This part closes the rear of a belt-drive motor, centres the shaft there for a 0.4 mm air gap, and carries the fan cowl and the starting switch. Measured back from the frame's rear face, which has a 140 mm bore and three M5 threads on a 79.5 mm radius at 30, 150 and 270 degrees, a 52 × 15 mm bearing starts at 31 mm with a 2.4 mm spring washer behind it; the switch plate's back lies at 28.2 mm, with three M4 screws on a 43 mm radius; the cowl, 171.4 mm inside, takes three M4 screws at 7 mm; and both sets of screws stand at 90, 210 and 330 degrees. The 25 mm shaft runs on to a fan at 54 mm that blows forward over the part, the bearing loads it with 153 N sideways and 100 N rearward, and 50,000 a year must meet IP44.

Three sets of fixings and a bearing housing in one thin body, 50,000 times a year, suit die casting in A380. Spigot, joint face, cowl seat and bearing seat are then turned in one chucking, so they share an axis. The spigot is 139.96 mm: its 0.04 mm of play can shift the rotor by only 0.02 mm of the 0.4 mm gap.

The body is a cone with walls of about 3 mm. It narrows towards the fan and so leaves the air a free way to the frame. The bearing seat is 17.4 mm long, for the bearing and its washer, inside a 4 mm wall.

Three ears take the frame bolts, with cored pockets that keep their walls even. Three lugs between them take the cowl screws. All six are turned to an 85.4 mm radius and tapered behind, so they centre the cowl with 0.3 mm of play a side.

The shaft hole leaves a 0.7 mm gap, so water protection there rests on the bearing's own seals and must be tested.

The part in CadQuery (millimetres):

```python
"""Rear shield."""

import cadquery as cq

FRAME_L = 170
BORE = 140
BOLT_R = 79.5
BOLT_START = 30
RIM_R, RIM_T, DISH_R, WALL = 74.5, 4, 71.5, 3
SPIGOT_L, SPIGOT_IN, SPIGOT_PLAY, STOCK, LEAD_IN = 4, 67.6, 0.04, 0.5, 1
EAR_R, EAR_T, EAR_ROOT, EAR_TIP, BOLT_HOLE = 86.5, 11, 19, 13, 5.5
HOUSING_R, SHAFT_HOLE, SHIELD_RIB = 30, 26.4, 2.5
BEARING_OD = 52
BEARING_W = 15
REAR_BEARING_Y = 201
WAVE_H = 2.4
CONE_R, LUG_START, LUG_W, LUG_T, COWL_SCREW_Y = 53, 90, 12, 13, 177
CARRIER_T = 6
CARRIER_Y = 151
SPRING_L = 17
COLLAR_L = 14.2
COLLAR_Y = CARRIER_Y + CARRIER_T + SPRING_L
PLATE_T = 2
PLATE_SCREW_R = 43
LEAF_T = 0.5
CONTACT_H = 1.5
TAG_T = 0.5
BUTTON_H = 4
LEAF_RISE = TAG_T + 2 * CONTACT_H
BUTTON_SEAT = LEAF_T + LEAF_RISE
PLATE_Y = COLLAR_Y + COLLAR_L + BUTTON_H + BUTTON_SEAT
SHEET = 0.8
COWL_R = 86.5
COWL_PLAY, COWL_LEAD = 0.3, 9.5  # lugs and ears taper from this height, to centre the cowl


def outline(corners):
    points = [c[:2] for c in corners]
    sketch = cq.Sketch().polygon(points + points[:1])
    for u, v, radius in [c for c in corners if len(c) == 3]:
        sketch.reset().vertices(cq.selectors.NearestToPointSelector((u, v, 0))).fillet(radius)
    return sketch.reset()


def rounded(length, width, radius):
    return cq.Sketch().rect(length, width).vertices().fillet(radius).reset()


def turned(corners):
    return cq.Workplane("XZ").placeSketch(outline(corners)).revolve(360, (0, 0, 0), (0, 1, 0))


def tube(inner, outer, z0, z1):
    return turned([(inner, z0), (outer, z0), (outer, z1), (inner, z1)])


def tapped(d, core, depth):
    """A blind thread along z, with the drilled hole that runs on beyond it."""
    return turned([(0, 0), (d / 2, 0), (d / 2, depth), (core / 2, depth), (core / 2, depth + 2.5), (0, depth + 2.5 + 0.3 * core)])


def thirds(body, start):
    """The body at three places around z."""
    return [body.rotate((0, 0, 0), (0, 0, 1), start + turn) for turn in (0, 120, 240)]


def symmetric(half):
    """The whole outline from its upper half."""
    return [(u, -v, *radius) for u, v, *radius in half] + half[::-1]


def lug(root, tip, height):
    return (
        cq.Workplane("XY", origin=(0, 0, -STOCK))
        .placeSketch(outline(symmetric([(SPIGOT_IN + 0.5, root / 2), (EAR_R, tip / 2, 2)])))
        .extrude(height + STOCK, taper=2)
        .faces(">Z").edges().filter(lambda e: e.Center().x > DISH_R)
        .fillet(0.6)
    )


def ear_cores():
    """A pocket and the lead of the bolt hole keep an ear's walls even"""
    pocket = (
        cq.Workplane("XY", origin=(DISH_R + 1.9, 0, -STOCK))
        .placeSketch(rounded(3.8, 10, 1.5))
        .extrude(EAR_T - 2.5, taper=3)
    )
    lead = (
        cq.Workplane("XY", origin=(BOLT_R, 0, -STOCK))
        .circle(BOLT_HOLE / 2 - 0.3)
        .extrude(EAR_T - 2.5, taper=3)
    )
    return pocket.union(lead)


def cast_rim():
    """From the dish over the rim and the spigot to the inside, with stock for turning."""
    return [(DISH_R, RIM_T, 1), (RIM_R - 0.15, RIM_T, 1), (RIM_R, -STOCK), (BORE / 2 + STOCK + 0.1, -STOCK, 0.6),
            (BORE / 2 + STOCK - 0.1, -SPIGOT_L), (SPIGOT_IN, -SPIGOT_L)]


def cast_housing(mouth, floor):
    """The bearing housing from its outside to the floor of its bore, with stock for turning."""
    return [(HOUSING_R, mouth, 1), (BEARING_OD / 2 - 0.3, mouth), (BEARING_OD / 2 - 0.9, floor - STOCK, 0.8)]


def shield_rib(inner, outer, low, high):
    foot = SHIELD_RIB / 2 - 0.2
    top = foot + (high - low) * 0.04
    return (
        cq.Workplane("YZ", origin=(inner, 0, 0))
        .polyline([(-foot, low), (foot, low), (top, high), (-top, high)])
        .close()
        .extrude(outer - inner)
    )


def register():
    """What the lathe takes off the joint face and the spigot."""
    return tube((BORE - SPIGOT_PLAY) / 2, 100, -SPIGOT_L, 0)


def seat_bore(d, mouth, floor):
    """The seat of a bearing or seal, with a lead-in at its mouth."""
    wide = (d + LEAD_IN) / 2
    return turned([(0, 0), (wide, 0), (wide, mouth), (d / 2, mouth + LEAD_IN), (d / 2, floor), (0, floor)])


REAR_MOUTH = REAR_BEARING_Y - FRAME_L - 1
REAR_FLOOR = REAR_BEARING_Y - FRAME_L + BEARING_W + WAVE_H
BOSS_Z, BOSS_THREAD, LUG_THREAD = PLATE_Y + PLATE_T - FRAME_L, 9, 5.5
COWL_SEAT_R = COWL_R - SHEET - COWL_PLAY


def rear_shield_casting():
    """A cone that leaves the air's way to the fins free"""
    back = REAR_FLOOR + WALL
    shield = turned([(SHAFT_HOLE / 2 + 0.3, back), (CONE_R, back, 6), (DISH_R - 0.3, LUG_T, 10), *cast_rim(), (SPIGOT_IN - 0.3, LUG_T, 8),
                     (CONE_R - 2, REAR_FLOOR, 3), (HOUSING_R + 0.8, REAR_FLOOR, 2), *cast_housing(REAR_MOUTH, REAR_FLOOR),
                     (21, REAR_FLOOR - STOCK), (20, REAR_FLOOR + 0.5), (SHAFT_HOLE / 2, REAR_FLOOR + 0.5)])
    for ear in thirds(lug(EAR_ROOT, EAR_TIP, EAR_T), BOLT_START):
        shield = shield.union(ear)
    for cores in thirds(ear_cores(), BOLT_START):
        shield = shield.cut(cores)
    for cowl_lug in thirds(lug(LUG_W + 1, LUG_W, LUG_T), LUG_START):
        shield = shield.union(cowl_lug)
    for rib in thirds(shield_rib(HOUSING_R - 1, PLATE_SCREW_R, REAR_MOUTH + 3, REAR_FLOOR + 1), LUG_START):
        shield = shield.union(rib)
    shield = shield.cut(turned([(COWL_SEAT_R + 2, COWL_LEAD - 3.5), (COWL_SEAT_R + 2, COWL_LEAD + 7), (COWL_SEAT_R - 4, COWL_LEAD + 7)]))

    pocket = (
        cq.Workplane("XY", origin=(COWL_SEAT_R - LUG_THREAD - 4, 0, LUG_T))
        .placeSketch(rounded(8, 7, 1.5))
        .extrude(WALL - LUG_T, taper=3)
    )
    for core in thirds(pocket, LUG_START):
        shield = shield.cut(core)

    boss = cq.Workplane(obj=cq.Solid.makeCone(
        4, 4.9, REAR_FLOOR - BOSS_Z + 1, cq.Vector(PLATE_SCREW_R, 0, BOSS_Z - STOCK), cq.Vector(0, 0, 1)))
    for screw_boss in thirds(boss, LUG_START):
        shield = shield.union(screw_boss)
    return shield


shield = (
    rear_shield_casting()
    .cut(register())
    .cut(tube(COWL_SEAT_R, 100, 0, LUG_T))
    .cut(cq.Workplane("XY").circle(PLATE_SCREW_R + 5).extrude(BOSS_Z))
    .cut(seat_bore(BEARING_OD, REAR_MOUTH, REAR_FLOOR))
)
bolt_hole = cq.Workplane("XY", origin=(BOLT_R, 0, 0)).circle(BOLT_HOLE / 2).extrude(2 * EAR_T, both=True)
for hole in thirds(bolt_hole, BOLT_START):
    shield = shield.cut(hole)
plate_screw = tapped(4, 3.3, BOSS_THREAD).translate((PLATE_SCREW_R, 0, BOSS_Z))  # M4
for hole in thirds(plate_screw, LUG_START):
    shield = shield.cut(hole)
cowl_screw = (
    cq.Workplane("YZ", origin=(COWL_SEAT_R, 0, COWL_SCREW_Y - FRAME_L))
    .circle(2)
    .extrude(LUG_THREAD + 2, both=True)
)  # M4
for hole in thirds(cowl_screw, LUG_START):
    shield = shield.cut(hole)

result = shield
```
